- This is the wall of a welded cradle arm that joins the arm to its toothed slewing ring.
- Datum: the ring's axis.
- The ring's outer race has a spigot of 447.9 diameter that should enter 4 mm. Twenty M16 × 65 screws on a 412 circle come through the race from the far side; 45 mm of their length stays in it.
- A cable pipe passes through, within 112 of the axis.
- A fixed gear band of 490 outside diameter stands in front. The wall must hide it at every tilt angle.
- The arm's other wall carries the beam's seat, whose gussets end 389 below the axis.
- Loads: about 12 kN of weight and up to 8,400 N m of drive torque.
- Welding distorts the arm before the ring is fitted.
- 30 needed yearly.

Thread depth sets the thickness. The screws enter 65 − 45 = 20 mm, so 25 mm plate with a 4 mm recess leaves 21 mm to tap.

The 448 recess centres the race. It is milled on the finished, welded arm, so that distortion can't tilt the ring. The drive's peak torque puts 8,400 / 0.206 / 20 ≈ 2 kN of shear on each screw, little enough for the clamped joint to carry by friction.

The plate is 500 wide, 5 mm more than the gear band on each side, so it hides the band at every angle. It reaches 390 below the axis, to the end of the beam seat's gussets, and 310 above. A 262 bore leaves at least 19 mm round the cable pipe.

The outline is laser-cut in S235, with the top corners cut off by 70. Four 8.5 mm holes vent the closed box.

The part in CadQuery (millimetres):

```python
"""Head arm back."""

import cadquery as cq

SEAT_DEPTH = 4
RING_LEAD_IN = 0.5
TOOLING_D = 8.5  # clamps a plate on the gantry mill, then vents its box
CORNER = 70  # cut off the tops of columns and arms
RING_BORE = 262
RING_OUT = 448
RING_BOLTS = 20
RING_OUTER_PCD = 412
ARM_W = 500
ARM_UP = 310
ARM_DOWN = 390
ARM_BACK_T = 25
ARM_TOOLING = [(x, y) for y in (222, -330) for x in (-110, 110)]


def shouldered(width, top, bottom, thickness):
    """Plate of a column or an arm about the tilt axis, with both top corners cut off."""
    return (
        cq.Workplane("XY")
        .center(0, (top + bottom) / 2)
        .rect(width, top - bottom)
        .extrude(thickness)
        .edges("|Z and >Y")
        .chamfer(CORNER)
    )


result = (
    shouldered(ARM_W, ARM_UP, -ARM_DOWN, ARM_BACK_T)
    .faces(">Z")
    .workplane(origin=(0, 0, 0))
    .cboreHole(RING_BORE, RING_OUT, SEAT_DEPTH)
    .faces(">Z")
    .edges("%CIRCLE")
    .chamfer(RING_LEAD_IN)
    .faces(">Z")
    .workplane(origin=(0, 0, 0))
    .polarArray(RING_OUTER_PCD / 2, 0, 360, RING_BOLTS)
    .hole(16)
    .faces(">Z")
    .workplane(origin=(0, 0, 0))
    .pushPoints(ARM_TOOLING)
    .hole(TOOLING_D)
)
```
